Emergency stop buttons sit in the plastic tail panel of a vehicle and get hit hard. This part stands behind a button and passes the blow to a steel plate of the frame.

Datum: the button's axis, at the panel's inner face.
- The panel is 3 mm thick. The axis is square to it and leans 4.7° from the vehicle's length.
- The frame's plate is square to the vehicle's length, 50 mm in from the datum along the axis. It has a 30 mm hole there for the leads.
- The button's body is 22 mm in diameter and reaches 41 mm in from the datum. Its nut is 28 mm across flats and lies against the panel.
- The panel with its button comes off to the rear for service; this part stays on the frame.
- Blow: 1 kN along the axis. Outdoor damp.
- 400 a year.

The blow has to go round the switch and not through it, which calls for a tube. The nut measures 28 / cos 30° = 32.3 mm across its corners. A tube of 40 × 2 mm has a 36 mm bore, so the nut passes with 1.8 mm all round when the panel is pulled off. The outside also covers the 30 mm hole in the plate and leaves a 5 mm land round it for the weld.

The switch ends 9 mm short of the plate, which leaves room for the leads to turn into the hole.

On a wall section of 239 mm², 1 kN is only 4 MPa. The wall is there for welding, and plain S235 is enough.

The end at the panel is sawn square to the axis, so the skin meets the whole ring. The end at the plate is mitred by 4.7° to stand flat. The tube is coated together with the frame.

The part in build123d (millimetres):

```python
"""Button tube. Takes a blow on a stop button off the skin."""

import math
from build123d import *

WALL = 3
NOSE = -1010
CROWN = 2700
TAIL = 985
STOP_AT = [(220, 700), (-220, 700)]
TUBE = 40
PORTAL_Y = (-945, 900)
TUBE_WALL = 2
BUTTON_TUBE_D = 40
Z = Vector(0, 0, 1)


def rod(d, start, way, length):
    return Solid.make_cylinder(d / 2, length, Plane(Vector(start), z_dir=Vector(way)))


def drill(d, starts, way, depth):
    """Holes from each start along a way."""
    add([rod(d, p, way, depth) for p in starts], mode=Mode.SUBTRACT)


def at(point, z=Z, x=None):
    """A place: its origin, and the ways in which its z and x point."""
    return (Plane(Vector(point), z_dir=Vector(z), x_dir=Vector(x)) if x else Plane(Vector(point), z_dir=Vector(z))).location


def twin(place, flip="y"):
    """The place on the other side of the robot, for a piece that is symmetric along one of its own axes."""
    plane, across = Plane(place), lambda v: Vector(-v.X, v.Y, v.Z)
    return at(across(plane.origin), across(plane.z_dir) * (-1 if flip == "z" else 1), across(plane.x_dir) * (-1 if flip == "x" else 1))


def on_crown(x, z, end=NOSE, lift=0.0):
    """A place on the crowned front or rear face, z outward."""
    normal = Vector(x / CROWN, math.copysign(math.sqrt(1 - (x / CROWN) ** 2), end))
    return at(Vector(0, end - math.copysign(CROWN, end), z) + normal * (CROWN + lift), normal, Z.cross(normal))


HALF = TUBE / 2
REAR_FACE = PORTAL_Y[1] + HALF


def boss_places(spots, end):
    return [on_crown(abs(x), z, end, -WALL) if x >= 0 else twin(on_crown(-x, z, end, -WALL)) for x, z in spots]


place = boss_places(STOP_AT, TAIL)[0]
base_y = REAR_FACE + 3
d = BUTTON_TUBE_D
bore = BUTTON_TUBE_D - 2 * TUBE_WALL

plane = Plane(place)
with BuildPart() as pillar:
    add(rod(d, (0, 0, 0), -Z, 90))
    split(bisect_by=Plane(plane.to_local_coords(Vector(0, base_y, plane.origin.Z)), z_dir=Vector(plane.x_dir.Y, 0, plane.z_dir.Y) * math.copysign(1, base_y)), keep=Keep.TOP)
    drill(bore, [(0, 0, 0)], -Z, 90)

result = pillar.part
```
